- Core of a small servo: holds motor, lower gear bearings and control board, between a front case and a rear cover.
- Datum: x from the body's centre toward the output, z forward from the servo's rear face. Body 40 × 28 mm, R2.
- Front case: meets at z 23.5; its 37.6 × 25.6 mm pocket, corners cut off at |x| + |y| = 25.3, locates this part.
- Rear cover: 38.5 × 26.5 mm lip, seated at z 7.
- Motor: x -9.2, 17 mm across, face at z 21.5, 6 mm pilot, M2 threads at y ±6; 3.24 mm pinion up to z 25.8.
- Ball bearing 13 × 3.5 mm: x 10, z 20.5 to 24, about 250 N.
- Bushes: 5 × 2.3 mm at x -1.4 from z 22; 3 × 2.4 mm at x -10.55, top at z 29.5, inside a turning bell of 6.8 mm bore, 14.05 mm outside, underside at z 25.85.
- A 13.44 mm wheel drops in from the front at x -1.4, down to z 24.3.
- Board: front face at z 15.3, M2 studs at (10.3, ±9.55). Its heat goes forward into this part through a soft pad, 4 × 8 mm, centred at x 15.9, y 0 and pressed to 0.8 mm.
- Output shaft: runs in the ball bearing; the magnet cup on its inner end, 5.9 mm across, reaches back to z 17.1 and turns.
- Case screws: M2 at (±17.1, ±11.1).
- The motor's heat must get out.
- 1,500 a year, without casting tools.

Heat and true bore positions decide this part. It is milled from 6061-T6 in two set-ups, front and rear, and anodised; casting would need a die.

The bearing seat and both bush seats open to the front, so one set-up bores them all and holds their centres. The motor pocket is 17.2 mm, which leaves 0.1 mm all round for heat paste, and a 0.9 mm wall parts it from the board cavity.

The small bush has to sit above the motor pinion, so a 6 mm boss carries it, with a 0.9 mm roof over the pinion's pocket. That boss would block the 13.44 mm wheel on its way in. It is shaved to a 7 mm radius about the wheel's axis, and 0.65 mm of wall remains beside the bush.

A 3 mm spigot with 0.03 mm of play a side locates the front case. The board cavity's corners have a radius of at least 2.1 mm, for a 4 mm cutter.

The part in CadQuery (millimetres):

```python
"""Middle case. Motor pocket and board cavity behind, gear deck in front."""

import math
import cadquery as cq

LENGTH = 40
WIDTH = 28
CORNER = 2
Z_SEAM, Z_FRONT_SEAM = 6, 23.5
EDGE = 0.2
LEAD_IN = 0.3
GEAR_POCKET, BOARD_POCKET = (1.2, 25.3), (1.4, 24.2)  # wall, and the x + y at which the corners are cut off
POCKET_R = 2.5
CUTTER_R = 2.1
LIP_HEIGHT = 1
LIP_WALL = 0.8
SKIRT = 0.7
LIP_PLAY = 0.03
Z_LAND = Z_SEAM + LIP_HEIGHT  # the rear cover seats here
Z_DECK = 25.5
Z_RECESS = 24
Z_CAVITY = 19.5
Z_LIP = Z_DECK + LIP_HEIGHT  # deck and lip enter the top case, and clock it, before pin and arbor meet their bushes
SCREW_PITCH = (34.2, 22.2)
M2, M2_CLEAR, M2_HEAD_SEAT, M2_THREAD = 2, 2.2, 4.1, 5
STAGES = [(0.3, 8, 44), (0.3, 15, 46), (0.3, 10, 51), (0.4, 15, 42)]  # module, teeth of the small and the large gear
CENTRES = [module * (small + large) / 2 for module, small, large in STAGES]
X_OUTPUT = 10
X_CENTRE = X_OUTPUT - CENTRES[3]
X_SECOND = X_CENTRE - CENTRES[2]
X_MOTOR = X_CENTRE - CENTRES[0]
PIN_BUSH_SEAT, PIN_BUSH_LENGTH = 5, 2.3
ARBOR_BUSH_SEAT, ARBOR_BUSH_LENGTH = 3, 2.4
BUSH_PROUD = 0.3
Z_GEAR_1 = Z_RECESS + BUSH_PROUD
Z_LOW_BUSH = Z_GEAR_1 - PIN_BUSH_LENGTH
ARBOR_BOSS_D, Z_ARBOR_BOSS = 6, 29.5
Z_LOW_ARBOR_BUSH = Z_ARBOR_BOSS - ARBOR_BUSH_LENGTH
RECESS_D, X_RECESS_STEP = 14, -5.5
BEARING_D = 13
BEARING_WIDTH = 3.5
BEARING_LIP = 11.6
BEARING_SEAT = BEARING_D - 0.005
Z_MOTOR = 21.5
MOTOR_PILOT = 6
MOTOR_PILOT_HEIGHT = 1
MOTOR_HOLES = 12
MOTOR_POCKET, MOTOR_WALL, PINION_POCKET = 17.2, 0.9, 3.8  # heat paste fills the gap round the motor
Z_POCKET_ROOF = 26.2
Z_MOTOR_SCREW = Z_MOTOR + 1.6
BOARD = 1
STANDOFF = 7
SOCKET_HEIGHT, SOCKET_SUNK = 6, 0.3
Z_BUS_BOARD = SOCKET_HEIGHT + SOCKET_SUNK
Z_CONTROL_BOARD = Z_BUS_BOARD + BOARD + STANDOFF
Z_POST = Z_CONTROL_BOARD + BOARD
POSTS, POST_D = [(10.3, 9.55), (10.3, -9.55)], 4.4
X_HEAT_LEDGE = 13.8
HEAT_PAD_FITTED = 0.8
CASE_SCREWS = [(sx * SCREW_PITCH[0] / 2, sy * SCREW_PITCH[1] / 2) for sx, sy in [(1, 1), (-1, 1), (-1, -1), (1, -1)]]
MOTOR_SCREWS = [(X_MOTOR, side * MOTOR_HOLES / 2) for side in (1, -1)]


def at_height(z):
    return cq.Workplane("XY", origin=(0, 0, z))


def cylinders(places, diameter, bottom, top):
    return at_height(bottom).pushPoints(places).circle(diameter / 2).extrude(top - bottom)


def rims(part, z, diameter):
    """The full circles of one diameter at height z."""
    return part.edges("%CIRCLE").filter(
        lambda e: abs(e.Center().z - z) < 1e-4 and abs(2 * e.radius() - diameter) < 1e-4).vals()


def body_block(bottom, top, inset=0):
    return (at_height(bottom).rect(LENGTH - 2 * inset, WIDTH - 2 * inset).extrude(top - bottom)
            .edges("|Z").fillet(CORNER - inset))


def pocket_block(pocket, bottom, top, inset=0):
    """The eight-sided pocket between the four case screws."""
    wall, corner_cut = pocket
    x, y, cut = LENGTH / 2 - wall - inset, WIDTH / 2 - wall - inset, corner_cut - inset * math.sqrt(2)
    half = [(x, cut - x), (cut - y, y), (y - cut, y), (-x, cut - x)]
    return (at_height(bottom).polyline(half + [(-u, -v) for u, v in half]).close().extrude(top - bottom)
            .edges("|Z").fillet(POCKET_R - inset))


def cavity(floor, posts=False, ledge=False):
    """The board cavity beside the motor wall; further in, the board posts and the heat ledge stand in it."""
    # The area open to the centre of a round cutter, widened by the cutter's radius
    path = pocket_block(BOARD_POCKET, Z_LAND, floor, CUTTER_R)
    path = path.cut(cylinders([(X_MOTOR, 0)], MOTOR_POCKET + 2 * (MOTOR_WALL + CUTTER_R), Z_LAND, floor))
    reach = POST_D / 2 + CUTTER_R
    for x, y in POSTS if posts else []:
        path = path.cut(
            at_height(Z_LAND)
            .moveTo(x + LENGTH / 2 - reach, math.copysign(abs(y) + WIDTH / 2 - reach, y))
            .rect(LENGTH, WIDTH).extrude(floor - Z_LAND)
            .edges("|Z").fillet(reach))
    if ledge:
        path = path.cut(
            at_height(Z_LAND).moveTo(X_HEAT_LEDGE - CUTTER_R + LENGTH / 2, 0)
            .rect(LENGTH, WIDTH).extrude(floor - Z_LAND))
    return (path.faces(">Z").wires().toPending().offset2D(CUTTER_R)
            .extrude(Z_LAND - floor, combine=False))


def arbor_boss():
    """The boss for the second gear's arbor, shaved on one side to clear the first wheel."""
    return (cylinders([(X_SECOND, 0)], ARBOR_BOSS_D, Z_DECK, Z_ARBOR_BOSS)
            .cut(cylinders([(X_CENTRE, 0)], RECESS_D, Z_DECK, Z_ARBOR_BOSS)))


def recess():
    """The lower part of the deck: round the first wheel, and from there to the output end."""
    step = (at_height(Z_RECESS).moveTo(X_RECESS_STEP - LENGTH / 2, 0)
            .rect(LENGTH, WIDTH).extrude(Z_DECK - Z_RECESS))
    return (pocket_block(GEAR_POCKET, Z_RECESS, Z_DECK, LIP_WALL)
            .cut(step)
            .edges("|Z").edges("<X").fillet(CUTTER_R)
            .union(cylinders([(X_CENTRE, 0)], RECESS_D, Z_RECESS, Z_DECK)))


case = body_block(Z_SEAM, Z_FRONT_SEAM).faces("|Z").edges().chamfer(EDGE)

# Deck: spigot with its lip, recess for the first wheel, boss for the second gear
spigot = pocket_block(GEAR_POCKET, Z_FRONT_SEAM, Z_LIP, LIP_PLAY).faces(">Z").edges().chamfer(LEAD_IN)
case = (
    case.union(spigot)
    .cut(pocket_block(GEAR_POCKET, Z_DECK, Z_LIP, LIP_WALL))
    .union(arbor_boss())
    .cut(recess())
)

# Rear: register for the cover, cavity in three levels, motor pocket
case = (
    case.cut(body_block(Z_SEAM, Z_LAND, SKIRT))
    .cut(cavity(Z_POST))
    .cut(cavity(Z_POST + HEAT_PAD_FITTED, posts=True))
    .cut(cavity(Z_CAVITY, posts=True, ledge=True))
    .cut(cylinders([(X_MOTOR, 0)], MOTOR_POCKET, Z_LAND, Z_MOTOR))
    .cut(cylinders([(X_MOTOR, 0)], MOTOR_PILOT, Z_LAND, Z_MOTOR + MOTOR_PILOT_HEIGHT + 0.2))
    .cut(cylinders([(X_MOTOR, 0)], PINION_POCKET, Z_LAND, Z_POCKET_ROOF))
)

# Seats
case = (
    case.cut(cylinders([(X_OUTPUT, 0)], BEARING_SEAT, Z_RECESS - BEARING_WIDTH, Z_RECESS))
    .cut(cylinders([(X_OUTPUT, 0)], BEARING_LIP, Z_CAVITY - 0.2, Z_RECESS))
    .cut(cylinders([(X_CENTRE, 0)], PIN_BUSH_SEAT, Z_LOW_BUSH, Z_RECESS))
    .cut(cylinders([(X_SECOND, 0)], ARBOR_BUSH_SEAT, Z_LOW_ARBOR_BUSH, Z_ARBOR_BOSS))
)
case = case.newObject(
    rims(case, Z_RECESS, BEARING_SEAT) + rims(case, Z_RECESS, PIN_BUSH_SEAT)
    + rims(case, Z_ARBOR_BOSS, ARBOR_BUSH_SEAT) + rims(case, Z_LAND, MOTOR_POCKET)
).chamfer(LEAD_IN)

# Screw holes
case = (
    case.copyWorkplane(at_height(Z_DECK))
    .pushPoints(MOTOR_SCREWS)
    .cboreHole(M2_CLEAR, M2_HEAD_SEAT, Z_DECK - Z_MOTOR_SCREW, Z_DECK - Z_MOTOR)
    .cut(cylinders(CASE_SCREWS, M2_CLEAR, Z_LAND, Z_FRONT_SEAM))
    .cut(cylinders(POSTS, M2, Z_POST, Z_POST + M2_THREAD))
)

result = case
```
